Stacked laboratory modules are clamped together at a recess in each top edge of a 1 mm steel cover, and this part closes the back of one recess; with two in a product, 2,000 are needed a year. Measured inward from the cover's outer side face and up from the recess' foot, the opening is 125 mm long, 8 mm deep into the roof and 10 mm high to the roof's top, and the cover's side wall below it is flat on its inner face, 1 mm in. A plastic strip leaning inward at 40° is bonded to the part's back, with end wedges 114.2 mm apart between which the part must fit; the finished recess is seen from outside and stands in laboratory air.

A brake cannot form this tab in the cover itself, because it would cross the bend between side and roof. It is therefore a separate piece of 1 mm DC01, laser cut, bent once and welded in. The same steel and thickness as the cover suit the weld, and both are powder coated together afterwards.

An 11.5 mm high strip lies flat against the inside of the side wall and gives the weld its land. Above it the sheet leans inward at 40° with a 1.5 mm inside radius. Its top edge ends 8.1 mm in, just behind the 8 mm deep cut in the roof, and 0.08 mm under the roof sheet, so hardly any gap shows.

The plate is 113.6 mm long. That leaves 5.7 mm at each end of the opening for the plastic wedges, with 0.3 mm between plate and wedge while the steel is bare. The coating needs that room: about 0.08 mm of powder on each end and a laser cut 0.1 mm over length bring the plate to 113.86 mm, which keeps 0.17 mm at each end. A 114 mm plate would come to 114.26 mm in that same case, 0.06 mm more than the wedges leave, and would not fit.

CAD program (FreeCAD, mm):

```python
"""Recess plate. The side's face is y = 0, the recess' foot z = 0."""

from math import cos, radians, sin

import FreeCAD as App
import Part
from FreeCAD import Vector

Y = Vector(0, 1, 0)
Z = Vector(0, 0, 1)


def about(middle, size):
    return middle - size / 2, middle + size / 2


COVER_T = 1
COVER_R = 1.5
RECESS_L = 125
RECESS_END, RECESS_LEAN, RECESS_TAB, RECESS_DROP = 5.7, 40, 10.2, 0.5  # each end has room for a wedge and for powder


def block(xs, ys, zs):
    size = [b - a for a, b in (xs, ys, zs)]
    return Part.makeBox(*size, Vector(xs[0], ys[0], zs[0]))


def flange(start, end, toward, out, reach, t, r=None, angle=90):
    """A bend and its leg on an edge of a sheet's inner face; reach is the straight leg's length plus r and t."""
    r = r or t
    turn = radians(angle)
    leg = (out * cos(turn) + toward * sin(turn)) * (reach - r - t)

    def bend(radius):
        return [
            start + out * (radius * sin(a)) + toward * (r - radius * cos(a))
            for a in (0, turn / 2, turn)
        ]

    inner, outer = bend(r), bend(r + t)
    section = Part.Wire([
        Part.Arc(*inner).toShape(),
        Part.LineSegment(inner[2], inner[2] + leg).toShape(),
        Part.LineSegment(inner[2] + leg, outer[2] + leg).toShape(),
        Part.LineSegment(outer[2] + leg, outer[2]).toShape(),
        Part.Arc(*outer).toShape(),
        Part.LineSegment(outer[0], inner[0]).toShape(),
    ])
    return Part.Face(section).extrude(end - start)


t, xs = COVER_T, about(0, RECESS_L - 2 * RECESS_END)
part = block(xs, (t, 2 * t), (-12, -RECESS_DROP))
start, end = [Vector(x, 2 * t, -RECESS_DROP) for x in xs]
part = part.fuse(flange(start, end, Y, Z, RECESS_TAB + COVER_R + t, t, COVER_R, RECESS_LEAN))

result = part.removeSplitter()
Part.show(result)
```
